Half of a small camera housing, the half that hangs on its tilt motor. Datum: centre of the housing, lens toward +x, motor toward -y. The other half meets it at y 0.

- The motor's output face is at y -17: 16 mm across, M1.6 threads at z +-5, and a 3.5 mm bore for the camera's lead.
- The camera body is 14 x 14 mm, from x -6 to 4. Its 12 mm lens reaches x 16.5. A 3 mm foam pad behind it takes up play.
- A lens ring with a 14.4 mm spigot, 2 mm long, is glued on in front at x 17.5.
- A fixed 2 mm pin lies parallel to y, 9.6 mm from the tilt axis, 145.8 degrees from +x over the top. Its tip is at y -17.8. It must stop the lens at 32 degrees up and 92 down.

The motor peaks at 0.015 N m. The floor is 25 mm below centre when parked. 100 a year.

A ball sweeps little extra room as it turns, and 36 mm just encloses the camera. A 19 mm barrel round the lens carries the front ring. The ball leaves 7 mm to the floor with the lens level. Sintered PA12 gives the thin wall and the inner partitions in one piece, built with the split face level.

The wall is 1.3 mm, thickened to 2.8 behind the motor's flat, where the M1.6 screws pull. A 3.5 mm hole there continues the motor's bore for the lead.

The camera's front rests on a partition at x 4. The rear partition leaves 2 mm for the 3 mm foam, which therefore presses the camera forward. Solid ribs above and below box it in. They also give the joining screws material, in 1.3 mm pilot holes at z +-11.5, 7 deep.

Two curved lugs beside the motor meet the fixed pin at the ends of travel. They reach y -20 and overlap it by 2.2 mm. The force there is 0.015 / 0.0096 = 1.6 N.

CAD program (FreeCAD, mm):

```python
"""Motor shell."""

import math
import FreeCAD as App
import Part
from FreeCAD import Vector

TILT_STOPS = (-32, 92)
STOP_PIN_D = 2
STOP_R = 9.6
TILT_PIN_Z, LUG_ARC, LUG_H = 5.4, 25, 3
SMALL_MOTOR_D = 16
SMALL_HOLES = 10
SMALL_BORE = 3.5
YOKE_GRIP = 2.8
BALL_D = 36
BALL_T = 1.3
BALL_FLAT = 17
BARREL_D = 19
BARREL_X = 17.5
BARREL_BORE = 15
CAMERA_SIZE = 14
CAMERA_BACK = -6
CAMERA_FRONT = 4
LENS_D = 12
CUSHION_ROOM = 2
SHELL_SCREWS = [(0, 11.5), (0, -11.5)]
SHELL_PILOT = 1.3
SHELL_PILOT_DEPTH = 7
M16_CLEAR = 1.8
PRINT_PLAY = 0.3
X = Vector(1, 0, 0)
Y = Vector(0, 1, 0)


def rod(start, way, d, length):
    """A round boss or hole that runs from start along way."""
    return Part.makeCylinder(d / 2, length, Vector(*start), way)


def block(x0, x1, y0, y1, z0, z1):
    corner = Vector(min(x0, x1), min(y0, y1), min(z0, z1))
    return Part.makeBox(abs(x1 - x0), abs(y1 - y0), abs(z1 - z0), corner)


def sector(r0, r1, start, angle, y):
    """Part of a ring, as a face square to the y axis."""
    def at(r, a):
        return Vector(r * math.cos(math.radians(a)), y, r * math.sin(math.radians(a)))

    middle, end = start + angle / 2, start + angle
    return Part.Face(Part.Wire([
        Part.Arc(at(r0, start), at(r0, middle), at(r0, end)).toShape(),
        Part.LineSegment(at(r0, end), at(r1, end)).toShape(),
        Part.Arc(at(r1, end), at(r1, middle), at(r1, start)).toShape(),
        Part.LineSegment(at(r1, start), at(r0, start)).toShape(),
    ]))


TILT_PIN_ANGLE = 180 - math.degrees(math.asin(TILT_PIN_Z / STOP_R))  # from ahead, over the top


def camera_ball():
    """Both shells as one. Origin: the ball's centre; the lens looks along +x and the tilt motor lies at -y."""
    room = BALL_D / 2 - BALL_T
    inside = Part.makeSphere(room, Vector(0, 0, 0), X)
    inside = inside.cut(block(-BALL_D, BALL_D, -BALL_D, -(BALL_FLAT - YOKE_GRIP), -BALL_D, BALL_D))
    for x in (CAMERA_BACK - CUSHION_ROOM - 1.2, CAMERA_FRONT):  # bulkheads and ribs that box the camera in
        inside = inside.cut(block(x, x + 1.2, -BALL_D, BALL_D, -BALL_D, BALL_D))
    for side in (-1, 1):
        inside = inside.cut(block(CAMERA_BACK - CUSHION_ROOM - 1, CAMERA_FRONT + 1, -BALL_D, BALL_D,
                                  side * (CAMERA_SIZE / 2 + PRINT_PLAY), side * BALL_D))

    ball = Part.makeSphere(BALL_D / 2, Vector(0, 0, 0), X)
    ball = ball.fuse(rod((0, 0, 0), X, BARREL_D, BARREL_X))
    ball = ball.fuse(rod((0, 0, 0), -Y, SMALL_MOTOR_D, BALL_FLAT))
    ball = ball.cut(block(-BALL_D, BALL_D, -BALL_D, -BALL_FLAT, -BALL_D, BALL_D))
    ball = ball.cut(inside)
    ball = ball.cut(rod((0, 0, 0), X, LENS_D + 2 * PRINT_PLAY, BALL_D))
    return ball.cut(rod((BARREL_X - 3, 0, 0), X, BARREL_BORE, BALL_D))


shell = camera_ball().cut(block(-BALL_D, BALL_D, 0, BALL_D, -BALL_D, BALL_D))
pin = math.degrees(math.asin(STOP_PIN_D / 2 / STOP_R))
for start in (TILT_PIN_ANGLE + TILT_STOPS[0] - pin - LUG_ARC, TILT_PIN_ANGLE + TILT_STOPS[1] + pin):  # the tilt stops
    lug = sector(SMALL_MOTOR_D / 2 + 0.3, STOP_R + 1, start, LUG_ARC, -(BALL_FLAT - YOKE_GRIP))
    shell = shell.fuse(lug.extrude(Vector(0, -(YOKE_GRIP + LUG_H), 0)))
shell = shell.removeSplitter()
shell = shell.cut(rod((0, -BALL_FLAT, 0), Y, SMALL_BORE, YOKE_GRIP))
for z in (-SMALL_HOLES / 2, SMALL_HOLES / 2):
    shell = shell.cut(rod((0, -BALL_FLAT, z), Y, M16_CLEAR, YOKE_GRIP))
for x, z in SHELL_SCREWS:
    shell = shell.cut(rod((x, 0, z), -Y, SHELL_PILOT, SHELL_PILOT_DEPTH))

result = shell
Part.show(result)
```
